A rental-fleet servo motor, 800 a year, needs the body that joins its end pieces and carries its stator, from the front joint face at z = 0 to the rear one at z = 140 and within 114 mm square. The front piece brings a 97.94 mm spigot, M5 screws at (−34.5, 50) and its quarter turns, and a 4.2 mm dowel hole at (−30, −47); the rear piece brings a 100.94 mm spigot, M5 screws at (±48, ±29) and a dowel hole at (30, −47), and both spigots are 7 long with 2 mm O-rings. The steel stator, 100.18 mm across with a 4.2 mm keyway at the bottom, 48.2 from the axis, fills z = 45.3 to 95.3 and must hold 13.5 Nm at 120 °C, while four M8 socket heads, 13 across, must be reached along z on a 130 mm circle at 45°.

The section is the same from end to end, so the tube is sawn from its own extrusion in 6063-T6, which also leads the stator's heat out. It is 113 mm across flats. Flutes with walls 38.3 mm from the axis and an R8 root leave 1 mm round the M8 heads; the metal between them holds the M5 threads, 14.5 deep. The front threads keep only 1.3 mm to the flute.

The bore steps up toward the rear, 98, 100 and 101 mm, so the stator enters from there and stops on a 1 mm shoulder. A shallow relief lets its first sheet lie flat. The 100 H7 seat is 0.18 mm tight: heated by 140 K it opens 0.33 mm and takes the stator, and at 120 °C it still grips. A reamed hole in the underside takes a pin for the keyway. The bore's mouths open 0.75 mm a side over the O-rings. Each face has four small grooves.

The part in CadQuery (millimetres):

```python
"""Body tube."""

import math
import cadquery as cq

LEAD = 0.5  # the seat runs twice this past the stator, and its lead-in cone is as long again
EDGE = 0.3  # broken edge
BODY_FLATS = 113
FLUTE, FLUTE_ROOT = 38.3, 8  # the flute's walls from the axis; its root radius
DIE_RADIUS = 0.4
GROOVES, GROOVE_W = (21.5, 29), 1.4  # from the middle of each face
GROOVE_DEPTH = 1.5
RING_LEAD = 0.75  # opens a bore wider than its O-ring
FRONT_DOWEL = (-30, -47)
REAR_DOWEL = (30, -47)
DOWEL_SEAT = 3.98
DOWEL_DRILL = 3.8
DOWEL_DEPTH = 6
PITCH = {2.5: 0.45, 3: 0.5, 4: 0.7, 5: 0.8}
POINT = 1 / math.tan(math.radians(59))  # height of a drill's point over its radius
FLANGE_T = 12.7
FLANGE_SCREW_AT = (-34.5, 50)  # one of a pinwheel of four
TUBE_L = 140
FRONT_REGISTER, STATOR_SEAT, REAR_REGISTER = 98, 100, 101  # three steps, bored from the rear
TUBE_THREAD = 14.5
STOP_RELIEF_W = 1.3  # lets the first lamination lie flat on its shoulder
REAR_SCREW_AT = (48, 29)  # mirrored both ways
SHEET_T, SHEETS = 0.5, 100
STACK_X, STACK_L = 58, SHEET_T * SHEETS
STATOR_PIN_X = STACK_X + STACK_L - 3
NOTCH_FLOOR = 48.2
RELIEF_DEPTH = 0.3


def pinwheel(x, y):
    return [(x, y), (-y, x), (-x, -y), (y, -x)]


def mirrored(x, y):
    return [(x, y), (-x, y), (-x, -y), (x, -y)]


FLANGE_SCREWS = pinwheel(*FLANGE_SCREW_AT)
REAR_SCREWS = mirrored(*REAR_SCREW_AT)


def body_corners():
    """Corners (x, y) of the fluted and grooved section, anticlockwise."""
    flat = BODY_FLATS / 2
    side = [(flat, -FLUTE)]
    for y in sorted(way * g for g in GROOVES for way in (-1, 1)):
        floor, near, far = flat - GROOVE_DEPTH, y - GROOVE_W / 2, y + GROOVE_W / 2
        side += [(flat, near), (floor, near), (floor, far), (flat, far)]
    side += [(flat, FLUTE), (FLUTE, FLUTE)]
    return [pinwheel(x, y)[k] for k in range(4) for x, y in side]


def at_flute_root(edge):
    center = edge.Center()
    return max(abs(center.x), abs(center.y)) < FLUTE + 1


def turned(points):
    """A round piece from its half section (radius, z), revolved about Z."""
    return cq.Workplane("XZ").polyline(points).close().revolve(360, (0, 0, 0), (0, 1, 0))


def drilled(d, depth, mouth_d=0.0, mouth_depth=0.0):
    """A blind hole into -Z that ends in the drill's point; its first part may be wider (tapped or reamed)."""
    wide = mouth_d or d
    points = [(0, 0), (wide / 2 + EDGE, 0), (wide / 2, -EDGE)]
    points += [(wide / 2, -mouth_depth), (d / 2, -mouth_depth)] if mouth_d else []
    return turned(points + [(d / 2, -depth), (0, -depth - POINT * d / 2)])


def tap_drill(d, thread):
    """Diameter and depth of the drill for a blind thread of that length."""
    return round(d - PITCH[d], 2), thread + 3 * PITCH[d]


def tapped(d, thread):
    return drilled(*tap_drill(d, thread), d, thread)


def tube_bore():
    """Half section of the tube's bore, from the front: register, stator seat, register."""
    stop = STACK_X - FLANGE_T
    front, seat, rear = FRONT_REGISTER / 2, STATOR_SEAT / 2, REAR_REGISTER / 2
    return [(front + RING_LEAD, 0), (front, 2 * RING_LEAD), (front, stop), (seat, stop), (seat, stop + STACK_L + 2 * LEAD),
            (rear, stop + STACK_L + 4 * LEAD), (rear, TUBE_L - 2 * RING_LEAD), (rear + RING_LEAD, TUBE_L)]


screw_hole = tapped(5, TUBE_THREAD)
dowel_hole = drilled(DOWEL_DRILL, DOWEL_DEPTH + 1, DOWEL_SEAT, DOWEL_DEPTH)

tube = (
    cq.Workplane("XY")
    .polyline(body_corners()).close()
    .extrude(TUBE_L)
    .edges("|Z").filter(lambda e: not at_flute_root(e)).fillet(DIE_RADIUS)
    .edges("|Z").filter(at_flute_root).fillet(FLUTE_ROOT)
)
tube = tube.cut(turned([(0, 0), *tube_bore(), (0, TUBE_L)]))
tube = tube.cut(
    cq.Workplane("XY", origin=(0, 0, STACK_X - FLANGE_T))
    .circle(STATOR_SEAT / 2 + RELIEF_DEPTH)
    .extrude(STOP_RELIEF_W)
)

for hole, front_spots, rear_spots in [
    (screw_hole, FLANGE_SCREWS, REAR_SCREWS),
    (dowel_hole, [FRONT_DOWEL], [REAR_DOWEL]),
]:
    front_hole = hole.rotate((0, 0, 0), (1, 0, 0), 180)
    for x, y in front_spots:
        tube = tube.cut(front_hole.translate((x, y, 0)))
    for x, y in rear_spots:
        tube = tube.cut(hole.translate((x, y, TUBE_L)))

# reamed hole in the underside for the stator's pin
tube = (
    tube.copyWorkplane(cq.Workplane("XZ", origin=(0, -BODY_FLATS / 2, STATOR_PIN_X - FLANGE_T)))
    .cskHole(DOWEL_SEAT, DOWEL_SEAT + 2 * EDGE, 90, BODY_FLATS / 2 - NOTCH_FLOOR)
)

result = tube
```
